Body of a prosthetic finger's first segment. It holds a motor whose worm walks round a fixed wheel. Datum: the knuckle pivot; x to the fingertip, z to the finger's back.

- Wheel on the pivot: 11 x 4 mm. Two bushes: 6.6 mm press seats, flanges 7.4 x 0.5.
- Fork cheeks: 9 mm apart. They stop the frame on a line from x 8.5, z 1 to x 6.65, z -13.8.
- Worm axis: z -8, along x; thread 7 mm across.
- Tail bush: 5 mm, x -7.5 to -5; flange 7.1, inside.
- Adjusting bush: M8 x 0.75, up to x 9.5.
- Gearmotor: 10 x 30 from x 9.6, then 1.6 for terminals and a plug 3.8 long. Its leads, connector fitted, leave at the top.
- Links run alongside, 11.7 mm apart.
- A rubber sleeve must stay on.
- One in five is bolted down by its top, with M2 screws.
- Torque: 2.7 N m.
- 1,000 a year.

Worm, bushes and motor must share one line, so I bore them all from the open front end: 10 mm for the motor, M8 x 0.75 for the adjuster, 7.3 for the worm and 5 for the tail bush. Everything then slides in from one side.

The links leave 11.7 mm. At 11.6 wide, the tube has walls of only 0.8 mm beside the motor, which is why it is milled from 7075-T6. Over the bore 4 mm of metal remains, enough for M2 threads that lock the motor and the end plug, and bolt down the frame that needs it.

At the pivot the body narrows to 8.8 mm, to turn between the cheeks, and a 4.3 mm slot takes the wheel. The tube's step there is slanted along the stop line.

Behind the motor a 3 mm hole opens upward. A 1.7 mm slot joins it to the frame's end, so the leads are laid in with their connector on. A groove 0.8 mm deep across the top holds a rib of the sleeve.

CAD program (FreeCAD, mm):

```python
"""Drive frame."""

import math
import FreeCAD as App
import Part
from FreeCAD import Vector

LEAD_IN = 0.3
CUTTER_R = 1.7  # inside corners left by the mill
MODULE = 0.5
TEETH = 20
WORM_D = 6
CENTRES = (MODULE * TEETH + WORM_D) / 2
ADJUST_D = 8
ADJUST_DEPTH = 3.7
MOTOR_D = 10
MOTOR_L = 30
MOTOR_X = 9.6
TERMINAL_ROOM = 1.6
BUSH_D = 6.6
BUSH_FLANGE_T = 0.5
BUSH_SEAT_D = 7.6
THRUST_D = 5
ROOT_HALF, TUBE_HALF, SLOT_HALF, EYE_R = 4.4, 5.8, 2.15, 4.6
RAMP_R = 5  # from the frame's top up to its eye
TAIL_X, TAIL_TOP, ROOT_BOTTOM, CAVITY_X, CAVITY_D, SLOT_END = -7.5, -4.1, -12.4, -5, 7.3, 6.7
TUBE_X, FRAME_END, FRAME_TOP, TUBE_R = 8.5, 45, 1, 4
SHOULDER_X = 6.65  # the tube's slanted shoulder, which stops on the fork's cheeks, begins here
LUG_L = 7
MOTOR_SCREW_X, FRAME_TAPS = 12.5, (22, 43.1)
LEAD_HOLE, LEAD_HOLE_D, LEAD_SLOT, LEAD_FLOOR = (MOTOR_X + MOTOR_L + TERMINAL_ROOM / 2, 3), 3, 1.7, -6.2  # opens behind the motor; the leads are laid in through the slot with their plug on
RIB_DEPTH = 0.8
SLEEVE_RIB_X = 30
FRAME_SIDE = [(TAIL_X, ROOT_BOTTOM, 1.7), (TUBE_X + 1, ROOT_BOTTOM), (TUBE_X + 1, FRAME_TOP), (0, FRAME_TOP), (0, TAIL_TOP), (TAIL_X, TAIL_TOP, 0.8)]


def outline(corners, place):
    """A polygon; a third number rounds its corner."""
    points = [place(corner[0], corner[1]) for corner in corners]
    count = len(points)
    bends = []
    for i, corner in enumerate(corners):
        p = points[i]
        if len(corner) > 2:
            radius = corner[2]
            back = (points[i - 1] - p).normalize()
            ahead = (points[(i + 1) % count] - p).normalize()
            half = back.getAngle(ahead) / 2
            reach = radius / math.tan(half)
            middle = p + (back + ahead).normalize() * (radius / math.sin(half) - radius)
            bends.append((p + back * reach, middle, p + ahead * reach))
        else:
            bends.append((p, None, p))
    edges = []
    for i, (start, middle, end) in enumerate(bends):
        if middle is not None:
            edges.append(Part.Arc(start, middle, end).toShape())
        edges.append(Part.LineSegment(end, bends[(i + 1) % count][0]).toShape())
    return Part.Face(Part.Wire(edges))


def across(corners, y0, y1):
    """A side view (x, z), drawn from y0 to y1."""
    return outline(corners, lambda x, z: Vector(x, y0, z)).extrude(Vector(0, y1 - y0, 0))


def upward(corners, z0, z1):
    """A plan (x, y), drawn from z0 to z1."""
    return outline(corners, lambda x, y: Vector(x, y, z0)).extrude(Vector(0, 0, z1 - z0))


def rod(start, along, d, length):
    return Part.makeCylinder(d / 2, length, Vector(*start), Vector(*along))


def hole(mouth, along, d, depth, sink=0.0):
    """A hole from its mouth, with a 90 degree countersink of diameter sink."""
    tool = rod(mouth, along, d, depth)
    if sink:
        tool = tool.fuse(Part.makeCone(sink / 2, d / 4, sink / 2 - d / 4, Vector(*mouth), Vector(*along)))
    return tool


def rib_groove(x, z):
    """A round groove across the top face at z."""
    return hole((x, -10, z + CUTTER_R - RIB_DEPTH), (0, 1, 0), 2 * CUTTER_R, 20)


def shoulder(z):
    """A point of the tube's slanted shoulder."""
    return TUBE_X - (TUBE_X - SHOULDER_X) * (FRAME_TOP - z) / (FRAME_TOP + CENTRES + TUBE_HALF), z


bottom = -CENTRES - TUBE_HALF

frame = across(FRAME_SIDE, -ROOT_HALF, ROOT_HALF)
frame = frame.fuse(rod((0, -ROOT_HALF, 0), (0, 1, 0), 2 * EYE_R, 2 * ROOT_HALF)).removeSplitter()
for corner, radius in ((Vector(EYE_R, 0, FRAME_TOP), RAMP_R), (Vector(-EYE_R / 2, 0, TAIL_TOP), CUTTER_R)):
    edge = min(frame.Edges, key=lambda e: e.CenterOfMass.distanceToPoint(corner))
    frame = frame.makeFillet(radius, [edge])

tube = outline(
    [(-TUBE_HALF, bottom, TUBE_R), (TUBE_HALF, bottom, TUBE_R), (TUBE_HALF, FRAME_TOP), (-TUBE_HALF, FRAME_TOP)],
    lambda y, z: Vector(SHOULDER_X, y, z),
).extrude(Vector(FRAME_END - SHOULDER_X, 0, 0))
frame = frame.fuse(tube).removeSplitter()

cuts = []
for side in (1, -1):
    cuts.append(across([shoulder(bottom), shoulder(FRAME_TOP), (SHOULDER_X, FRAME_TOP)], *sorted((side * ROOT_HALF, side * TUBE_HALF))))
cuts.append(rib_groove(SLEEVE_RIB_X, FRAME_TOP))
cuts.append(upward([(TAIL_X - 1, -SLOT_HALF), (SLOT_END, -SLOT_HALF, CUTTER_R), (SLOT_END, SLOT_HALF, CUTTER_R), (TAIL_X - 1, SLOT_HALF)], TAIL_TOP, LUG_L + 1))
cuts.append(upward([(x, y, CUTTER_R) for x, y in ((CAVITY_X, -SLOT_HALF), (SLOT_END, -SLOT_HALF), (SLOT_END, SLOT_HALF), (CAVITY_X, SLOT_HALF))], -CENTRES, 0))  # room for the wheel
cuts.append(hole((FRAME_END, 0, -CENTRES), (-1, 0, 0), MOTOR_D, FRAME_END - MOTOR_X, MOTOR_D + 2 * LEAD_IN))
for d, x in ((ADJUST_D, MOTOR_X - ADJUST_DEPTH), (CAVITY_D, CAVITY_X)):
    cuts.append(hole((FRAME_END, 0, -CENTRES), (-1, 0, 0), d, FRAME_END - x))
cuts.append(hole((CAVITY_X, 0, -CENTRES), (-1, 0, 0), THRUST_D, CAVITY_X - TAIL_X, THRUST_D + 2 * LEAD_IN))
for side in (1, -1):
    cuts.append(hole((0, side * ROOT_HALF, 0), (0, -side, 0), BUSH_SEAT_D, BUSH_FLANGE_T))
    cuts.append(hole((0, side * (ROOT_HALF - BUSH_FLANGE_T), 0), (0, -side, 0), BUSH_D, ROOT_HALF, BUSH_D + LEAD_IN))
for x in (MOTOR_SCREW_X, *FRAME_TAPS):
    cuts.append(hole((x, 0, FRAME_TOP), (0, 0, -1), 2, FRAME_TOP + CENTRES))
cuts.append(hole((*LEAD_HOLE, FRAME_TOP), (0, 0, -1), LEAD_HOLE_D, FRAME_TOP - LEAD_FLOOR))
cuts.append(Part.makeBox(FRAME_END - LEAD_HOLE[0], LEAD_SLOT, FRAME_TOP - LEAD_FLOOR, Vector(LEAD_HOLE[0], LEAD_HOLE[1] - LEAD_SLOT / 2, LEAD_FLOOR)))
for tool in cuts:
    frame = frame.cut(tool)

result = frame.removeSplitter()
Part.show(result)
```
